- Closes the open back of a robot's cast base and carries what belongs to the mains inlet.
- Datum: centreline and the base's mounting face. The casting's rear outline is 131 mm wide up to 200 mm, and 104 mm from there to 256 mm. It has M4 threads at ±60.5 mm, 30 and 168 mm up.
- To hold: an M16 cord gland near the foot, a mains filter with screws 56 mm apart, two M4 earth studs, and a 70 mm square drive board with holes on 62 x 46 mm, in rows 31 mm below and 15 mm above its middle.
- The board and a 300 W motor warm the room behind it. Warm air must leave from both the wide part and the narrow part.
- Indoors, IP20; seen from behind. 3,000 a year.

The cover is a flat plate that also serves as a mounting board: filter, gland, earth studs and drive board are fitted on the bench and come out together for service.

Its outline follows the casting but stays 0.5 mm inside its sides, so that casting spread never leaves it overhanging. Heavy items sit low: the gland 30 mm up, beside the filter. The drive board goes above them, centred at 125 mm.

Eight slots, 3 mm wide and 50 mm long, run across the step at 200 mm. They measure about 1,180 mm² together and vent both rooms, while 3 mm is far below the 12.5 mm that IP20 allows.

I use 2 mm DC01. It keeps the plate flat under a pull on the cord, takes pressed nuts and standoffs, and gives a solid earth point. Every feature is a plain cut, so a laser does it all. The edges are tumbled, then powder coated. The coat insulates, so a serrated washer under each earth stud's nut and each cover screw's head must cut through it to the steel.

The part in CadQuery (millimetres):

```python
"""Base cover, drawn lying flat: x counts from the centreline, y is the height above the mounting face, and z = 0 is the outer face, so from +z it is seen from inside."""

import math
import cadquery as cq

CLEARANCE = {3: 3.4, 4: 4.5, 5: 5.5, 6: 6.6, 8: 9, 10: 11}  # ISO 273 medium
CLINCH_HOLE, STANDOFF_HOLE = 5.4, 4.2


def grid(xs, ys):
    return [(x, y) for x in xs for y in ys]


def both(size, about=0):
    return (about - size, about + size)


def lean(length, angle):
    return length * math.tan(math.radians(angle))


BASE_HALF = 63
BASE_FRONT = -63
BASE_REAR = 147
LONG_DRAFT = 0.7
FOOT_RELIEF = 3
SPINE_TOP = 256
PLINTH_TOP = 200
PLINTH_HALF, SPINE_HALF = BASE_HALF, 49.5  # the casting's wide and narrow parts; half is the half width before draft
BASE_COVER_SCREWS = grid(both(60.5), (30, 168))  # x, height
BASE_COVER_T = 2
GLAND_AT, FILTER_AT, BASE_BOARD_AT, BASE_EARTHS = (34, 30), (-22, 48), (0, 125), [(34, 68), (46, 150)]
FILTER_EARS = 28
DRIVE_BOARD_HOLES = grid(both(31), (-31, 15))


def mirrored(points):
    """A half outline on +x, closed by its mirror image."""
    return [*points, *((-x, y) for x, y in reversed(points))]


def base_grow(y):
    return lean(y - BASE_FRONT, LONG_DRAFT)


def shifted(spots, by):
    return [(x + by[0], y + by[1]) for x, y in spots]


FILTER_SCREWS = shifted(grid([0], both(FILTER_EARS)), FILTER_AT)

half, neck = (size + base_grow(BASE_REAR) - 0.5 for size in (PLINTH_HALF, SPINE_HALF))
cover = (
    cq.Workplane("XY")
    .polyline(mirrored([(half, FOOT_RELIEF), (half, PLINTH_TOP), (neck, PLINTH_TOP), (neck, SPINE_TOP - 0.3)]))
    .close()
    .extrude(BASE_COVER_T)
    .edges("|Z")
    .fillet(3)
)
for d, spots in ((CLEARANCE[4] + 0.5, BASE_COVER_SCREWS), (16.2, [GLAND_AT]), (CLINCH_HOLE, FILTER_SCREWS), (CLEARANCE[4], BASE_EARTHS),
                 (STANDOFF_HOLE, shifted(DRIVE_BOARD_HOLES, BASE_BOARD_AT))):
    cover = cover.cut(cq.Workplane("XY").pushPoints(spots).circle(d / 2).extrude(BASE_COVER_T))

# these vent both the wide and the narrow part
vents = (
    cq.Workplane("XY")
    .pushPoints([(x, (178 + 225) / 2) for x in range(-28, 29, 8)])
    .slot2D(225 - 178 + 3, 3, 90)
    .extrude(BASE_COVER_T)
)

result = cover.cut(vents)
```
